Last gear of a reducer, with the shaft that carries a car's wheel. Heights z run outward from the gearbox's seam.

A nylon pinion drives it: 10 teeth, module 0.5, 20 degrees, shift +0.35, at 10.5 mm centres, z = 4.6 to 7.8. Below that pinion a wheel of 7.4 mm radius sweeps past, its top at z = 4.6. The gear below on our own axle ends at 4.7.

The cover's inner face is at z = 8, and its 5.5 mm bore ends at 10.7. A 2 mm steel axle comes from below, ends at z = 11.2 and must be held fast. From z = 11.9 to 19.4 a coupling grips a 5.4 mm shaft with flats 3.7 mm apart at z = 10.8, tapering 0.5 degrees a side. A 2.2 mm tapping screw enters from the end as far as 12.6.

Loads: 0.078 N m, and 9 N across at z = 33.6. 8,000 a year.

Gear and shaft are one acetal moulding: acetal suits the nylon pinion and slides well in the greased bore.

The centres call for 42 teeth, so this wheel has 32, shifted by -0.35, from z = 4.95 to 7.65. At the peak, 0.078 N m / 8 mm = 9.8 N on 2.7 mm of face. The shift and the backlash leave the teeth only 0.73 mm thick at the root, so with the load at the tip the form factor is 0.18 and the stress 40 MPa. Acetal yields at about 65 MPa, so the teeth hold, by a factor of 1.6.

A 7.6 mm collar runs 0.15 mm under the cover. The flats begin at 10.8, just outside the bearing. They run out on a cone that ends at 11.8. There the wheel bends the shaft with 9 N x 21.8 mm = 196 N mm, and a section of 9.9 mm³ sees 20 MPa.

The axle is gripped in a 1.98 mm bore over 6.25 mm. Above it a 1.7 mm pilot takes the screw. Only 0.35 mm separates this wheel from the one that sweeps beneath, so the mould's gate lies in a pocket 0.5 mm deep, and its mark cannot touch.

CAD program (build123d, mm):

```python
"""Output gear."""

import math
from build123d import *

UP = (Align.CENTER, Align.CENTER, Align.MIN)
DRAFT = 1  # of moulded walls, degrees
TAPPER_PILOT = 1.7
PIN_PRESS = 1.98
FIT_DRAFT = 0.5
CASE_HALF = 9.4
SHAFT_D = 5.4
SHAFT_FLATS = 3.7
SHAFT_OUT = 10
BEARING_Z = CASE_HALF + 1.3
FLATS_Z = BEARING_Z + 0.1
MODULE = 0.5
PRESSURE_ANGLE = 20
BACKLASH = 0.08
STAGES = [(9, 27, 0.3), (12, 30, 0.3), (14, 28, 0.2), (10, 32, 0.35)]  # pinion, wheel, profile shift: 3 x 2.5 x 2 x 3.2 = 48
OUTPUT_Z = (4.95, 7.65, 7.85)  # wheel, thrust collar, top
OUTPUT_GATE_X, GATE_POCKET = 5.2, (2.6, 0.5)  # the output gear's gate lies in a pocket, so that its mark passes over the third gear
THRUST_D = 7.6
AXLE_TOP = 11.2


def polar(radius, degrees):
    return radius * math.cos(math.radians(degrees)), radius * math.sin(math.radians(degrees))


def turned(*outline):
    """A solid of revolution about z from (radius, z) corners."""
    with BuildPart() as solid:
        with BuildSketch(Plane.XZ):
            with BuildLine():
                Polyline(*outline, close=True)
            make_face()
        revolve(axis=Axis.Z)
    return solid.part


def drafted(d, root, end, draft=DRAFT):
    """A round boss or core pin along z that is d across at its end, and grows toward its root."""
    return turned((0, root), (d / 2 + abs(end - root) * math.tan(math.radians(draft)), root), (d / 2, end), (0, end))


def shaft_section(play=0.0):
    """The TT shaft: 5.4 with two flats 3.7 apart."""
    with BuildSketch() as section:
        Circle((SHAFT_D + play) / 2)
        Rectangle(SHAFT_FLATS + play, 2 * SHAFT_D, mode=Mode.INTERSECT)
    return section.sketch


def half_tooth(teeth, shift, radius):
    """Half the angle of an involute tooth at that radius, in radians. The wheels give all the backlash, so that the pinions keep their tips."""
    pressure, pitch = math.radians(PRESSURE_ANGLE), MODULE * teeth / 2
    here = math.acos(min(pitch * math.cos(pressure) / radius, 1))
    thick = MODULE * (math.pi / 2 + 2 * shift * math.tan(pressure)) - (BACKLASH if shift < 0 else 0)
    return thick / (2 * pitch) + math.tan(pressure) - pressure - math.tan(here) + here


def gear_outline(teeth, shift, first):
    """Spur teeth; the first points toward that angle."""
    pitch = MODULE * teeth / 2
    root, tip = pitch - MODULE * (1.25 - shift), pitch + MODULE * (1 + shift)
    foot = max(root, pitch * math.cos(math.radians(PRESSURE_ANGLE)))
    spot = lambda k, side, r: polar(r, first + k * 360 / teeth + side * math.degrees(half_tooth(teeth, shift, r)))
    with BuildSketch() as outline:
        with BuildLine():
            for k in range(teeth):
                for side in (-1, 1):
                    ThreePointArc(*[spot(k, side, r) for r in (foot, (foot + tip) / 2, tip)])
                    if foot > root:
                        Line(spot(k, side, root), spot(k, side, foot))
                Line(spot(k, -1, tip), spot(k, 1, tip))
                Line(spot(k, 1, root), spot(k + 1, -1, root))
        make_face()
    return outline.sketch


def toothed(stage, is_pinion, toward, z0, z1):
    """The pinion or wheel of a stage, with a tooth of the pinion and a gap of the wheel toward its mate."""
    pinion, wheel, shift = STAGES[stage]
    outline = gear_outline(pinion, shift, toward) if is_pinion else gear_outline(wheel, -shift, toward + 180 / wheel)
    with BuildPart() as gear:
        extrude(Pos(0, 0, z0) * outline, amount=z1 - z0, dir=(0, 0, 1))
    return gear.part


def gate_relief(inside, z):
    """A shallow ring round a thrust face, in which the gate mark of the gear below runs free."""
    return turned((inside - 0.05, z - 0.1), (inside + 1.6, z - 0.1), (inside + 1.4, z + 0.45), (inside, z + 0.45))


wheel, collar, top = OUTPUT_Z
flats, end = FLATS_Z, CASE_HALF + SHAFT_OUT
with BuildPart() as gear:
    add(toothed(3, False, 180, wheel, collar))
    add(turned((0, collar), (THRUST_D / 2, collar), (THRUST_D / 2, top), (SHAFT_D / 2, top), (SHAFT_D / 2, flats),
               (SHAFT_FLATS / 2 - 0.1, flats + 1), (0, flats + 1)))  # the flats run out on a cone
    extrude(Pos(0, 0, flats) * shaft_section(), amount=end - flats, taper=FIT_DRAFT)
    chamfer(gear.faces().sort_by(Axis.Z)[-1].edges(), 0.3)
    add(gate_relief(1.9, wheel), mode=Mode.SUBTRACT)
    with Locations((OUTPUT_GATE_X, 0)):
        add(drafted(GATE_POCKET[0], wheel, wheel + GATE_POCKET[1], 10), mode=Mode.SUBTRACT)
    with Locations((0, 0, wheel)):
        Cylinder(PIN_PRESS / 2, AXLE_TOP - wheel, align=UP, mode=Mode.SUBTRACT)
    add(drafted(TAPPER_PILOT, end, AXLE_TOP, 0.5), mode=Mode.SUBTRACT)

result = gear.part
```
